The head of a humanoid robot turns on a small rotary drive, which this part holds above the torso. Heights are from the torso's top deck, y is backward from the turning axis.

- The drive hangs with its axis upright and its output face at 165 mm. Its housing is 64 mm across; the mounting face is at 158 mm and the rear end at 79 mm.
- It has a 43 mm pilot and four M3 threads on a 55 mm circle. The output must stay free.
- The deck offers four M5 threads at x = ±10, y = 58 and 73.
- The shoulder drives leave 54 mm between them, centred, at heights of 21 to 91 mm.
- A neck collar is screwed on from both sides with M3 at x = ±32, y = 0, height 161 mm.
- Turning and nodding the head each load the post with up to 28 N m.

One per robot, 50 a year.

The drive hangs where a central column would stand, so the post is a C: a foot behind the axis, a column and a top plate reaching forward. I mill it in one piece from 7075 aluminium, which avoids joints at the two corners where it bends.

The column starts at y = 34, 2 mm behind the housing, and is 36 mm wide. It is 8 mm thick at the top and 12 at the foot. That width leaves 9 mm to each shoulder drive. Nodding bends it the weak way: 28,000 N mm / (36 × 8² / 6) = 73 MPa at its thin top. The root of the top plate is as wide but only 6 mm thick, and sees the most: 28,000 N mm / (36 × 6² / 6) = 130 MPa, about a quarter of the 500 or so at which 7075 yields.

The top plate is 6 mm thick. It has room for sunk M3 heads and for the collar's threads in its edges, and it widens to the drive's 64 mm. The foot is 10 mm thick and runs back to y = 80, so the M5 screws see under 0.6 kN each.

The part in CadQuery (millimetres):

```python
"""Neck post. z is counted from the waist, so the top of the torso's deck lies at z = 314."""

import cadquery as cq

PITCH = {2: 0.4, 2.5: 0.45, 3: 0.5, 4: 0.7, 5: 0.8, 6: 1.0, 8: 1.25, 10: 1.5}  # ISO 261 coarse
CLEARANCE = {2: 2.4, 2.5: 2.9, 3: 3.4, 4: 4.5, 5: 5.5, 6: 6.6, 8: 9}  # ISO 273 medium
HEAD = {2: 3.8, 2.5: 4.5, 3: 5.5, 4: 7, 5: 8.5, 6: 10, 8: 13}  # ISO 4762
HEAD_ROOM = 0.7
SEAL = 3

# The small rotary actuator
od = 64
plate = 6  # the bracket that it is screwed to
hub_d = 34
count = 4  # screws on the mount
mount = (55, 3)  # bolt circle: diameter, thread
face = plate + 1
pilot_d = hub_d + 2 * SEAL + 3

NECK_Z = 479
POST_FLOOR = 3
CORNER = 8.5  # inside corners of the large milled pieces
DECK_Z = (304, 314)
NECK_POST_Y, NECK_POST_HALF, NECK_FOOT = (34, 42, 80), 18, 10
COLLAR_SCREW, COLLAR_SCREW_LENGTH = 3, 8

r, (front, back, heel), floor = od / 2, NECK_POST_Y, DECK_Z[1]
top, under = NECK_Z - 1, NECK_Z - face

# Side profile (y, z)
post = (
    cq.Workplane("YZ", origin=(-r, 0, 0))
    .polyline([
        (front, floor), (heel, floor), (heel, floor + NECK_FOOT), (back + 4, floor + NECK_FOOT),
        (back, top), (-r, top), (-r, under), (front, under),
    ])
    .close()
    .extrude(2 * r)
    .edges("|X")
    .edges(cq.selectors.NearestToPointSelector((0, back + 4, floor + NECK_FOOT)))
    .fillet(6.5)
)

# Outline from above
half = [(r, -r), (r, 20), (NECK_POST_HALF, front - 5), (NECK_POST_HALF, heel)]
outline = (
    cq.Workplane("XY", origin=(0, 0, floor))
    .polyline(half + [(-x, y) for x, y in reversed(half)])
    .close()
    .extrude(NECK_Z)
)
for corner_y, radius in ((-r, 26), (20, 16), (front - 5, CORNER)):
    outline = outline.edges("|Z").filter(lambda e: abs(e.Center().y - corner_y) < 0.01).fillet(radius)
post = post.intersect(outline)

# Pilot bore and counterbored bolt circle for the housing of the rotary actuator
collar = cq.Workplane("XY", origin=(0, 0, top))
post = post.copyWorkplane(collar).hole(pilot_d, plate)
post = (
    post.copyWorkplane(collar)
    .polarArray(mount[0] / 2, 45, 360, count)
    .cboreHole(CLEARANCE[mount[1]], HEAD[mount[1]] + HEAD_ROOM, mount[1] + 0.2, plate)
)

# Clearance holes in the foot
post = (
    post.copyWorkplane(cq.Workplane("XY", origin=(0, 0, floor + NECK_FOOT)))
    .pushPoints([(x, y) for x in (-10, 10) for y in (58, 73)])
    .hole(CLEARANCE[5], NECK_FOOT)
)

# Threads for the collar screws, drilled four pitches past their tips
tap_depth = COLLAR_SCREW_LENGTH - POST_FLOOR + 4 * PITCH[COLLAR_SCREW]
for side in (">X", "<X"):
    post = post.faces(side).workplane(origin=(0, 0, NECK_Z - 4)).hole(COLLAR_SCREW, tap_depth)

result = post
```
